Three plungers move in an open bay between the two arms of a pump's crankcase. The bay needs a roof against rain and fingers from above. Its underside stays open so that leakage can drop out.

The arms share one outer outline, measured from its centre:
- Flat top at +65 mm.
- Corners of 18 mm radius about (±137.5, ±47).
- Sides bulging with a 252 mm radius, to 160.3 mm from the centre.

Along the pump, 84.5 mm is free between the crankcase body and the pump head. A locking strip in the bay rises to +64.5. Owners take the cover off without tools to adjust the glands. It sits outdoors in water spray and vibration. 600 a year.

The arms' own shape can hold the cover, so it needs no screws. It is one strip of 0.8 mm stainless 304, cut and rolled, which runs over the flat top, down both bulged sides and round the lower corners.

It ends 80° below the horizontal at each corner. There its edges stand about 20 mm inside the widest part of the arms, which hooks it on. With its roof flat, the section is 0.2 mm narrower than the arms on each side. Alone, that is too little to stop it rattling: it would press each leg on with 0.2 N at most, and the cover weighs 3 N. So the roof is rolled with an upward crown of 14 mm, and each leg leans 12° further in. The arms then hold the legs' ends out by about 28 mm, which grips with at least 5 N a side and draws the roof nearly flat. The model below is this free shape, before the cover is sprung on.

The strip is 81 mm long in an 84.5 mm space. Its underside lies on the arms at +65, 0.5 mm above the locking strip.

To come off with the head in place, each leg must spring out by those 20 mm, on top of the 28 mm. Whether the sheet does this repeatedly without taking a set must be tried on the first one.

The part in CadQuery (millimetres):

```python
"""Plunger cover. Springs over the arms, and hooks under their lower corners. Drawn free.

x and z are from the centre of the arms' outline, with z up. u runs along -Y from the crankshaft's axis:
the crankcase body ends at 225.5 and the pump head starts at 310.
"""

import math
import cadquery as cq

STUD_X, STUD_H, CORNER, BULGE = 137.5, 47, 18, 252  # the arms' corners: centres and radius; radius of the bulging sides
DECK = STUD_H + CORNER
HOOD_T, HOOD_U, HOOD_PINCH = 0.8, (226, 307), 0.2
HOOD_TUCK, HOOD_FREE = 80, 12  # degrees: round the arms' lower corners, and the legs' preload
LEAN = math.radians(HOOD_FREE)
CROWN_R = (STUD_X - HOOD_PINCH) / LEAN - HOOD_T / 2  # underside of the crowned roof; the middle of the sheet keeps its length


def free(x, z):
    """Where a point of the right leg, given as it sits on the arms, is when the cover is free."""
    x, z = x - STUD_X + HOOD_PINCH, z - DECK
    return (
        (CROWN_R + z) * math.sin(LEAN) + x * math.cos(LEAN),
        DECK + z * math.cos(LEAN) - x * math.sin(LEAN),
    )


def arm_slab(u0, u1, grow=0.0, pinch=0.0):
    """The arms' outline in (x, z), bent like the free cover and drawn out from u0 to u1."""
    x, z = STUD_X - pinch, DECK + grow
    centre = x - math.sqrt((BULGE - CORNER) ** 2 - STUD_H**2)
    bulge = BULGE + grow
    # where the corners run into the bulging sides
    k = bulge / (BULGE - CORNER)
    side_x, side_z = centre + k * (x - centre), k * STUD_H
    right = [free(*p) for p in ((x, z), (side_x, side_z), (centre + bulge, 0), (side_x, -side_z), (x, -z))]
    left = [(-a, b) for a, b in right]
    return (
        cq.Workplane("XZ")
        .workplane(offset=u0)
        .moveTo(*left[0])
        .threePointArc((0, z + CROWN_R * (1 - math.cos(LEAN))), right[0])  # the crown
        .tangentArcPoint(right[1], relative=False)
        .threePointArc(right[2], right[3])
        .tangentArcPoint(right[4], relative=False)
        .tangentArcPoint(left[4], relative=False)
        .tangentArcPoint(left[3], relative=False)
        .threePointArc(left[2], left[1])
        .tangentArcPoint(left[0], relative=False)
        .close()
        .extrude(u1 - u0)
    )


tuck = math.radians(HOOD_TUCK)
right = [
    free(STUD_X + 60 * math.cos(tuck), -STUD_H - 60 * math.sin(tuck)),
    free(STUD_X, -STUD_H),
]
opening = (
    cq.Workplane("XZ")
    .workplane(offset=HOOD_U[0])
    .polyline(right + [(-x, z) for x, z in right[::-1]])
    .close()
    .extrude(HOOD_U[1] - HOOD_U[0])
)

result = (
    arm_slab(*HOOD_U, HOOD_T, HOOD_PINCH)
    .cut(arm_slab(*HOOD_U, 0, HOOD_PINCH))
    .cut(opening)
)
```
